A drive tray slides rearward into its bay with a little side play. This part takes up that play and damps vibration.

- Datum: tray centre line (x), back of the tray's plastic front (y, rearward), tray underside (z); mm.
- It sits on the left rail, outer face x = -51.85. The bay wall is at x = -54.4.
- Light pipes run along the rail above and below, leaving z = 3.75 to 11.15 free.
- At y = 118, z = 7.45 a 2 mm plastic peg enters the rail. The tab it stands on can press a 0.2 thickness against the rail.
- Free length along the rail: y = 84 to 124.
- Side force wanted: 3 to 10 N. 500 insertions.
- 300,000 a year.

A leaf along the rail suits a space that is long but only 2.55 deep. It is 0.2 mm stainless spring steel 301, 5.4 wide to lie between the light pipes, and stamped in a progressive die.

The foot has a 2.3 hole for the peg and is clamped under its tab, so no extra fastener is needed. It is at the rear end. As the tray slides in, the wall drags the leaf forward, away from its foot, and so pulls it straight rather than buckling it. The front end is free and slides on the rail.

The crest stands at x = -55.9, so the wall presses it in 1.5. Over the 24 span, taken as simply supported, the rate is 48 × 190,000 × 0.0036 / 24³ = 2.4 N/mm. That gives about 3.6 N at 600 MPa. The clamped foot will raise both, so force and set need a test.

The model, in CadQuery:

```python
"""Rail spring. x and y are as in the brief; z = 0 is the peg's axis, 7.45 above the tray's underside."""

import cadquery as cq

DRIVE_W = 101.6
DRIVE_PLAY = 0.5
SHEET = 0.8
RAIL_IN = (DRIVE_W + DRIVE_PLAY) / 2
RAIL_OUT = RAIL_IN + SHEET
FOIL_BEND = 1.2
CREST_BEND = 3
LEAF, LEAF_W, LEAF_CREST, LEAF_SPAN = 0.2, 5.4, (-56, 102), 24
LEAF_PEG_Y = LEAF_CREST[1] + LEAF_SPAN / 2 + 4
PEG_HOLE = 2.3


def strip(path, thickness, width):
    """A strip along a centre line: its ends (x, y), and between them its bends (x, y, inside radius)."""
    points, sides = [cq.Vector(*p[:2]) for p in path], {1: [], -1: []}
    ways = [(b - a).normalized() for a, b in zip(points, points[1:])]
    for p, a, b in zip(path, ways[:1] + ways, ways + ways[-1:]):
        mitre = cq.Vector(-a.y - b.y, a.x + b.x) * (1 / (1 + a.dot(b)))
        for side, corners in sides.items():
            at, outside = cq.Vector(*p[:2]) + mitre * (side * thickness / 2), side * a.cross(b).z < 0
            corners.append((at.x, at.y, *(r + thickness * outside for r in p[2:])))
    corners = sides[1] + sides[-1][::-1]

    body = cq.Workplane("XY").polyline([c[:2] for c in corners]).close().extrude(width / 2, both=True)
    for x, y, radius in (c for c in corners if len(c) == 3):
        body = body.edges("|Z").edges(cq.selectors.NearestToPointSelector((x, y, 0))).fillet(radius)
    return body


x, rear, front = -RAIL_OUT - LEAF / 2, LEAF_CREST[1] + LEAF_SPAN / 2, LEAF_CREST[1] - LEAF_SPAN / 2
leaf = strip(
    [(x, LEAF_PEG_Y + 3), (x, rear, FOIL_BEND), (*LEAF_CREST, CREST_BEND), (x, front, FOIL_BEND), (x, front - 2)],
    LEAF,
    LEAF_W,
)
peg_hole = cq.Workplane("YZ", origin=(x, LEAF_PEG_Y, 0)).circle(PEG_HOLE / 2).extrude(LEAF, both=True)

result = leaf.cut(peg_hole)
```
